- **Job:** joins a BT40 tool holder to the spindle's drawbar. 20,000 a year, one per holder.
- **Datum:** the holder's end face; heights are positive toward the drawbar.
- **Holder:** 17 H7 counterbore to -7 mm, then M16 x 2 right hand, full to -28.
- **Gripper:** head 15 and neck 10 mm across (0/-0.1); 45 degree pull face, outer edge at +28 ±0.1; end at +35 ±0.1. The fingers work above +12. Below that, 25 mm across is free.
- **Tightening:** 19 mm open spanner, 60 to 80 N m, thread oiled. The joint must stay closed under the pull.
- **Loads:** 12 kN axial pull at each of 250,000 tool changes, 30 kN proof, and a knock on the end at each release.
- **Entry:** up to 1.5 mm off axis.
- **Surroundings:** oil and coolant mist; no coolant through the stud.
- **Tooling:** no special dies.

The neck decides the strength: 9.95 mm across gives 77.8 mm², so 30 kN proof makes 386 N/mm². The fingers and knocks need a hard skin, the neck and thread a tough core, hence case-hardened 20MnCr5 with the thread left soft.

It is turned from bar, which needs no special dies, then ground between centre holes in both ends.

- A 23 mm collar seats on the holder. 60 N m gives about 18.8 kN of preload, above the 12 kN pull.
- R4 joins collar and neck. Under the head R1 keeps 2.2 mm of the 2.5 mm wide pull face.
- A 4 mm cone at 30 degrees a side guides the head in.
- The 16.99 mm pilot centres the stud. An R0.5 undercut lets the wheel finish pilot and seat.
- The flats, 18.85 mm apart, stop 2.3 mm above the seat and keep its ring whole.
- A 13 mm relief gives the threading tool its run-out.

The part in CadQuery (millimetres):

```python
"""Pull stud."""

from math import radians, tan
import cadquery as cq

HEAD_END = 35
TAIL_END = -25
HEAD_D = 14.95  # MAS 403: 15, 0/-0.1
GAUGE_Z = 28  # outer edge of the pull face
PULL_ANGLE = 45
LEAD_L = 4
LEAD_ANGLE = 30
HEAD_EDGE_R = 1
NECK_D = 9.95  # MAS 403: 10, 0/-0.1
NECK_HEAD_R = 1
NECK_COLLAR_R = 4
COLLAR_T = 6
RIM_D = 23
RIM_L = 1.8
RIM_STEP_L = 0.3
COLLAR_D = 22.7
COLLAR_CHAMFER = 0.4
FLATS_AF = 18.85  # 19, 0/-0.3
FLATS_L = 3.7
FLATS_ROOT_R = 0.5
PILOT_D = 16.99  # MAS 403: 17 h7
PILOT_L = 5
PILOT_LEAD_L = 0.3
PILOT_LEAD_ANGLE = 30
THREAD_D = 16  # ISO 261 M16 x 2, 6g, right hand; drawn plain
THREAD_TOP = -10.5
THREAD_BOTTOM = -22
RELIEF_D = 13
RELIEF_SLOPE_L = 1.2
RELIEF_R = 1.5
TIP_D = 13
TIP_CHAMFER = 0.5
TIP_ROOT_R = 1
UNDERCUT_R = 0.5
UNDERCUT_OUTER_D = 19
UNDERCUT_D = 16.4  # root
UNDERCUT_FACE_DEPTH = 0.05
CENTRE_MOUTH_D = 4
CENTRE_ANGLE = 60
CENTRE_D = 2
CENTRE_DEPTH = 4  # blind
DRILL_ANGLE = 118


def cone_length(large_d, small_d, angle):
    """Length of a cone between two diameters, at this angle to the axis."""
    return (large_d - small_d) / 2 / tan(radians(angle))


OUTLINE = {
    "tail face": (TIP_D - 2 * TIP_CHAMFER, TAIL_END, 0),
    "tip": (TIP_D, TAIL_END + TIP_CHAMFER, 0),
    "tip end": (TIP_D, THREAD_BOTTOM - cone_length(THREAD_D, TIP_D, 45), TIP_ROOT_R),
    "thread": (THREAD_D, THREAD_BOTTOM, 0),
    "thread end": (THREAD_D, THREAD_TOP, 0),
    "relief": (RELIEF_D, THREAD_TOP + cone_length(THREAD_D, RELIEF_D, 45), RELIEF_R),
    "relief end": (RELIEF_D, -PILOT_L - RELIEF_SLOPE_L, RELIEF_R),
    "pilot lead": (PILOT_D - 2 * PILOT_LEAD_L * tan(radians(PILOT_LEAD_ANGLE)), -PILOT_L - PILOT_LEAD_L, 0),
    "pilot": (PILOT_D, -PILOT_L, 0),
    "seat": (PILOT_D, 0, 0),
    "seat end": (RIM_D - 2 * COLLAR_CHAMFER, 0, 0),
    "rim": (RIM_D, COLLAR_CHAMFER, 0),
    "rim end": (RIM_D, RIM_L, 0),
    "collar": (COLLAR_D, RIM_L + RIM_STEP_L, 0),
    "collar end": (COLLAR_D, COLLAR_T - COLLAR_CHAMFER, 0),
    "collar face": (COLLAR_D - 2 * COLLAR_CHAMFER, COLLAR_T, 0),
    "neck": (NECK_D, COLLAR_T, NECK_COLLAR_R),
    "neck end": (NECK_D, GAUGE_Z - cone_length(HEAD_D, NECK_D, PULL_ANGLE), NECK_HEAD_R),
    "head": (HEAD_D, GAUGE_Z, 0),
    "head end": (HEAD_D, HEAD_END - LEAD_L, 0),
    "head face": (HEAD_D - 2 * LEAD_L * tan(radians(LEAD_ANGLE)), HEAD_END, HEAD_EDGE_R),
}

# Turned body
corners = [(d / 2, z) for d, z, _ in OUTLINE.values()]
body = cq.Sketch().polygon([(0, TAIL_END), *corners, (0, HEAD_END), (0, TAIL_END)])
for d, z, radius in OUTLINE.values():
    if radius:
        body = body.reset().vertices(cq.selectors.NearestToPointSelector((d / 2, z, 0))).fillet(radius)
body = body.reset()
stud = cq.Workplane("XZ").placeSketch(body).revolve(360, (0, 0, 0), (0, 1, 0))

# Undercut
undercut_w = (UNDERCUT_OUTER_D - UNDERCUT_D) / 2
undercut = (
    cq.Workplane("XZ")
    .moveTo(UNDERCUT_D / 2 + undercut_w / 2, UNDERCUT_FACE_DEPTH - UNDERCUT_R)
    .slot2D(undercut_w, 2 * UNDERCUT_R)
    .revolve(360, (0, 0, 0), (0, 1, 0))
)
stud = stud.cut(undercut)

# Spanner flats
flat_y = (FLATS_AF + COLLAR_T) / 2
flat_z = COLLAR_T - FLATS_L + COLLAR_T / 2
flats = (
    cq.Workplane("YZ")
    .workplane(offset=-RIM_D / 2)
    .pushPoints([(-flat_y, flat_z), (flat_y, flat_z)])
    .rect(COLLAR_T, COLLAR_T)
    .extrude(RIM_D)
    .edges("|X")
    .fillet(FLATS_ROOT_R)
)
stud = stud.cut(flats)

# Centre holes
centre = (
    cq.Workplane("XZ")
    .polyline([
        (0, HEAD_END),
        (0, HEAD_END - CENTRE_DEPTH - cone_length(CENTRE_D, 0, DRILL_ANGLE / 2)),
        (CENTRE_D / 2, HEAD_END - CENTRE_DEPTH),
        (CENTRE_D / 2, HEAD_END - cone_length(CENTRE_MOUTH_D, CENTRE_D, CENTRE_ANGLE / 2)),
        (CENTRE_MOUTH_D / 2, HEAD_END),
    ])
    .close()
    .revolve(360, (0, 0, 0), (0, 1, 0))
)
stud = stud.cut(centre).cut(centre.mirror("XY", (0, 0, (HEAD_END + TAIL_END) / 2)))

result = stud
```
